- The moving half of a drone arm's folding hinge; 24,000 a year.
- Datum: arm axis beside the pivot; x outboard, y toward the pivot.
- Pivot: upright M5 bolt at y 27, between bush faces 41.4 mm apart. Swing 112.5°.
- Carries a 35 × 32 mm carbon tube starting at x 9; motor leads pass through.
- The fixed half has a face at x 5 and a half-round trough, radius 20.85, to x 56. Its edges stand at y 7.5; the pivot's side is open.
- A lock sleeve screws over both halves from x 9.5, and may advance 2.3 mm further. Thread: 6 mm lead, crest radius 25.4, root 24, three turns from x 11.5. Cone: radius 24 at x 44 to 22.7 at x 56. Unlocked, it slides outboard; its nose has radius 20.95.
- Loads: 65 N m locked; 50 N at x 391 unlocked. Spray.

Locked, the trough and sleeve carry the arm; unlocked, only the pivot does, with 50 × 0.391 = 19.6 N m. That second case shapes the part.

- The knuckle is a block 41 mm tall, nearly filling the gap between the bushes, and 12 mm thick. Its front stops at x 7.2, where the sleeve may still advance. Pockets from behind keep its walls even, and two 3 mm gussets run along the socket beside the trough's edges.
- The socket's outside radius is 20.8 mm, so it lies in the trough and the sleeve slides over it. It ends at x 76 and holds 67 mm of tube.
- The tube's seat is bored parallel to 35.2 mm, for an even 0.1 mm glue line; a drafted core couldn't give that. A 3 mm pin backs up the bond.
- On the pivot's side it continues the thread and bears a narrow rib on the sleeve's cone, which wedges the halves together.

It is moulded in PA6-GF30, parted through the arm's axis, with a core from each end.

The part in CadQuery (millimetres):

```python
"""Outer hinge."""

from math import radians, tan
import cadquery as cq

PIVOT_Y = 27
DRAFT, FINE_DRAFT, LEAD_IN = 1, 0.6, 0.6
GLUE_LINE = 0.1
FLANGE_FRONT = 5
HALF_R, HALF_END, TUBE_SEAT = 20.8, 76, 9
TONGUE_R, TONGUE_EDGE, TONGUE_END = 24, 7.5, 56  # the tongue is the fixed half's threaded trough
CONE_FROM, CONE_END_R, TAKE_UP = 44, 22.7, 2.3  # the sleeve can screw on by this much, to take up scatter and wear
LEAD, THREAD_R, THREAD_TIP, THREAD_FLANK, THREAD_START, THREAD_TURNS = 6, 25.4, 1.5, 15, 11.5, 3
PIVOT_BORE = 5.1
KNUCKLE_R, KNUCKLE_HALF, KNUCKLE_HEEL, KNUCKLE_BLEND = 5.4, 20.6, -3, 2
KNUCKLE_CORES, KNUCKLE_CORE_END = [(2.5, 20.7, 2.5), (3.5, 20, 8), (4.5, 19.5, 14.5), (3, 13.4, 15.5)], 4  # diameter, y, z
GUSSET_T, GUSSET_TO = 3, 54
TUBE_D, TUBE_BORE = 35, 32
PIN_X, PIN_D, PIN_DEPTH = 68, 3, 6
SLEEVE_FROM = 9.5
SLEEVE_RELIEF = (30, 39)  # from and to: the relief in the sleeve's bore, behind its thread


def span(x0, x1, y0, y1):
    return cq.Workplane("XY").polyline([(x0, y0), (x1, y0), (x1, y1), (x0, y1)]).close()


def drafted(profile, amount, taper=DRAFT):
    """A profile on the XY plane, extruded both ways with draft."""
    return profile.extrude(amount, taper=taper).mirror("XY", union=True)


def lathed(*profile):
    """A profile of stations and radii, revolved about X."""
    return cq.Workplane("XY").polyline(profile).close().revolve(360, (0, 0, 0), (1, 0, 0))


def ridge(root_r, tip_r, tip_w, flank=THREAD_FLANK):
    """One turn of a right-hand trapezoidal thread about Z; it begins on +X."""
    root_w = tip_w + 2 * (tip_r - root_r) * tan(radians(flank))
    return (
        cq.Workplane("XZ")
        .polyline([(root_r, -root_w / 2), (tip_r, -tip_w / 2), (tip_r, tip_w / 2), (root_r, root_w / 2)])
        .close()
        .sweep(cq.Workplane(obj=cq.Wire.makeHelix(LEAD, LEAD, tip_r)), isFrenet=True)
    )


def tube_socket():
    """The tube's seat: bored parallel down to the drill's cone."""
    r = TUBE_D / 2 + GLUE_LINE
    return lathed((TUBE_SEAT - 2, 0), (HALF_END, 0), (HALF_END, r + LEAD_IN), (HALF_END - LEAD_IN, r), (TUBE_SEAT, r),
                  (TUBE_SEAT - 2, r - 2 * tan(radians(59))))


def lead_way():
    """The outer half's bore for the leads, flared where they bend round the knuckle."""
    r, mouth, back = TUBE_BORE / 2, FLANGE_FRONT + 0.2, -KNUCKLE_R - 1
    return lathed((back, 0), (back, r + 3), (back + 4, r + 0.9), (mouth, r + 0.8), (mouth + 2, r), (TUBE_SEAT, r - 0.02),
                  (TUBE_SEAT, 0))


def make_outer_hinge():
    """Bonded and pinned on the outer tube. Its knuckle is a block that nearly fills the gap between the bushes, with two gussets along the socket;
    it carries the unlocked arm."""
    root, front, edge = FLANGE_FRONT + 0.2, SLEEVE_FROM - TAKE_UP, TONGUE_EDGE + 0.5

    half = lathed((root, 0), (root, 0.3 - HALF_R), (SLEEVE_RELIEF[0], -HALF_R), (HALF_END - 1, -HALF_R), (HALF_END, 1 - HALF_R),
                  (HALF_END, 0))

    # its share of the thread
    turn = ridge(HALF_R - 0.7, THREAD_R, THREAD_TIP).val()
    share = drafted(span(FLANGE_FRONT + 2, THREAD_START + LEAD * (THREAD_TURNS - 0.5), edge + 1, 40), 30)
    for k in range(THREAD_TURNS):
        start = cq.Plane(origin=(THREAD_START + LEAD * (k - 0.5), 0, 0), xDir=(0, -1, 0), normal=(1, 0, 0))
        half = half.union(cq.Workplane(obj=turn.moved(cq.Location(start))).intersect(share))

    # faces the tongue's cone, so that the sleeve draws the halves together
    wedge = lathed((CONE_FROM - 5, HALF_R - 1), (TONGUE_END + 0.6, HALF_R - 1), (TONGUE_END, CONE_END_R), (CONE_FROM, TONGUE_R))
    half = half.union(wedge.intersect(drafted(span(0, HALF_END, 0, 30), 1.6, 0)))

    # beside the tongue's edges, inside the sleeve
    gussets = lathed((root + 0.4, HALF_R - 1), (GUSSET_TO, HALF_R - 1), (SLEEVE_RELIEF[0], TONGUE_R - 0.3), (front + 2, TONGUE_R - 0.3),
                     (root + 0.4, HALF_R + 0.5))
    half = half.union(gussets.intersect(drafted(span(0, HALF_END, edge - 0.2, edge + GUSSET_T + 0.2), TONGUE_R, FINE_DRAFT)))

    # where the block stands on the socket
    corner = [(front - 1, HALF_R - 1), (front + 3, HALF_R - 1), (front + 3, HALF_R - 0.4), (front - 0.3, HALF_R - 0.1),
              (front - 0.3, HALF_R + 2.6), (front - 1, HALF_R + 2.6)]
    section = (
        cq.Sketch()
        .polygon([*corner, corner[0]])
        .vertices(cq.NearestToPointSelector((front, HALF_R, 0)))
        .fillet(KNUCKLE_BLEND)
    )
    blend = cq.Workplane("XY").placeSketch(section).revolve(360, (0, 0, 0), (1, 0, 0))
    half = half.union(blend.intersect(drafted(span(0, HALF_END, edge + GUSSET_T / 2, 30), KNUCKLE_HALF - 0.3, 0)))

    # the knuckle
    half = half.union(drafted(cq.Workplane("XY").center(0, PIVOT_Y).circle(KNUCKLE_R + 0.1), KNUCKLE_HALF, FINE_DRAFT))
    block = [(KNUCKLE_HEEL, edge + 0.6), (front, edge + 0.3), (front, PIVOT_Y - 1.5), (3.4, PIVOT_Y + 3.6), (0.4 - KNUCKLE_R, PIVOT_Y),
             (0.4 - KNUCKLE_R, PIVOT_Y - 12)]
    section = cq.Sketch().polygon([*block, block[0]]).vertices().fillet(1)
    half = half.union(drafted(cq.Workplane("XY").placeSketch(section), KNUCKLE_HALF - 0.3, FINE_DRAFT))

    half = half.cut(tube_socket()).cut(lead_way())

    # cored from behind, between the leads and the pivot
    back = -KNUCKLE_R - 1
    for d, y, z in KNUCKLE_CORES:
        for s in (1, -1):
            core = cq.Workplane("YZ", origin=(back, 0, 0)).center(y, s * z).circle(d / 2)
            half = half.cut(core.extrude(KNUCKLE_CORE_END - back, taper=FINE_DRAFT))

    pin = cq.Workplane("XY", origin=(PIN_X, 0, HALF_R - PIN_DEPTH)).circle((PIN_D + 0.1) / 2).extrude(PIN_DEPTH + 1)
    pivot = drafted(cq.Workplane("XY").center(0, PIVOT_Y).circle(PIVOT_BORE / 2), KNUCKLE_HALF + 1, 0)
    return half.cut(pin).cut(pivot)


result = make_outer_hinge()
```
